In a small rover's shock absorber, a ring has to pass the coil spring's force to a cross pin while it slides on the shock's tube. The tube is 15.8 mm across, anodised, and the ring travels 12.4 mm along it. Taking the spring's end face as datum, the pin's axis lies 4.5 mm behind it and crosses the centre; the pin is a 4 mm spring pin, 24 mm long. The spring is 27 mm outside, of 4 mm wire with closed ends, and pushes with up to 490 N. Behind the datum there are 15 mm of room. Mud and water get in. A year's build takes 160.

It is a plain round part with one cross hole, so I turn it from 7075 bar, drill the hole in a jig and anodise it.

The bore is 15.9 mm, which leaves 0.1 mm to slide on the tube. The outside is 25 mm. That supports the wire past its 23 mm centreline, stays within the coil's own diameter, and just covers the ends of the 24 mm pin.

The pin hole leaves 2.5 mm of metal toward the spring. Each wall bears 245 N over 4 x 4 mm, about 15 MPa, so strength is no issue. Length is what keeps the ring from cocking on the tube. I make it 13 mm long, but only the first 8 mm are full diameter; the rest tapers toward the tube, which saves weight and lets mud slide off.

CAD program (CadQuery, mm):

```python
"""Spring seat. z runs along the shock from its upper eye: the spring's end face lies at z = 92, and behind it is toward +z."""

import cadquery as cq

EDGE = 0.4  # broken edges and lead-ins of turned pieces
SHOCK_D = 15.8
SPRING_D = 27
SPRING_FROM = 28
SPRING_L = 64
SEAT_L = 13
SHOCK_PIN = 4
SHOCK_PIN_AT = 96.5

top, bore, r = SPRING_FROM + SPRING_L, SHOCK_D / 2 + 0.05, SPRING_D / 2 - 1

seat = (
    cq.Workplane("XZ")
    .polyline([(bore, top), (r, top), (r, top + 8), (bore + 1, top + SEAT_L), (bore, top + SEAT_L)])
    .close()
    .revolve(360, (0, 0, 0), (0, 1, 0))
    .faces("<Z").edges().chamfer(EDGE)
    .faces(">Z").edges(cq.selectors.RadiusNthSelector(0)).chamfer(EDGE)
)

pin_hole = cq.Workplane("XZ").center(0, SHOCK_PIN_AT).circle(SHOCK_PIN / 2).extrude(r, both=True)

result = seat.cut(pin_hole)
```
